Technicians change a robot's battery from the front, with hand tools. A removable stop has to keep the 4.3 kg pack from sliding out again. Measure y forward from the pack's front face and z up from the base plate.

- The pack is 156 mm wide and spans z = 8 to 88. Its lead comes out at z = 78 and runs forward over the stop.
- A foam pad, 64 wide, 30 high and 6 thick, sits between pack and stop, centred at z = 28, and is squeezed to 4 mm.
- The base plate has two M4 threads, 20 mm to each side of the middle, at y = 19.
- The worst push is the pack's own weight, 42 N, when the robot is stood on its nose for service.
- One per robot, 1,000 a year.

An angle with two screws is enough. It is cut by laser from 3 mm steel, bent once and zinc plated.

The upright leg stands 4 mm ahead of the pack, which squeezes the pad by the 2 mm asked for. It is 70 mm wide and 46 high: the whole pad bears on it, and the battery lead passes well above. The foot points forward, away from the pack, so both screws can be reached from the open front. It is 26 mm long, with 4.5 mm holes at the plate's threads.

With 42 N at the pad's middle, about 25 mm above the foot, the bend sees 42 x 25 / 105 = 10 MPa. The stop is far stronger than it need be.

The part in CadQuery (millimetres):

```python
"""Battery stop, drawn in its place in the robot: forward is -y, the pack's front face lies at y = -115 and the top of the base plate at z = 109."""

import cadquery as cq

PLATE_T = 3
CLEAR = {3: 3.4, 4: 4.5, 5: 5.5, 6: 6.6}  # ISO 273, medium
BASE_Z = 105
BASE_T = 4
BASE_TOP = BASE_Z + BASE_T
BATTERY, BATTERY_Y = (156, 196, 80), -17  # 8 x 10 cells 18650 in holders of 19 pitch, protection board on top, wrapped
FOAM = (64, 30, 6)
FOAM_SQUEEZE = 2
BAY_PLAY = FOAM[2] - FOAM_SQUEEZE
BAY_Y = [BATTERY_Y + way * (BATTERY[1] / 2 + BAY_PLAY) for way in (-1, 1)]
GATE_W, GATE_H, GATE_FOOT = 70, 46, 26  # front stop
GATE_SCREWS = [(way * 20, BAY_Y[0] - 15) for way in (1, -1)]

web, foot = BAY_Y[0] - PLATE_T, BASE_TOP + PLATE_T  # inner faces of the fold
stop = (
    cq.Workplane("YZ")
    .polyline([
        (BAY_Y[0] - GATE_FOOT, BASE_TOP),
        (BAY_Y[0], BASE_TOP),
        (BAY_Y[0], BASE_TOP + GATE_H),
        (web, BASE_TOP + GATE_H),
        (web, foot),
        (BAY_Y[0] - GATE_FOOT, foot),
    ])
    .close()
    .extrude(GATE_W / 2, both=True)
    .edges(cq.selectors.NearestToPointSelector((0, BAY_Y[0], BASE_TOP)))
    .fillet(2 * PLATE_T)
    .edges(cq.selectors.NearestToPointSelector((0, web, foot)))
    .fillet(PLATE_T)
)
screws = (
    cq.Workplane("XY", origin=(0, 0, BASE_TOP))
    .pushPoints(GATE_SCREWS)
    .circle(CLEAR[4] / 2)
    .extrude(PLATE_T)
)

result = stop.cut(screws)
```
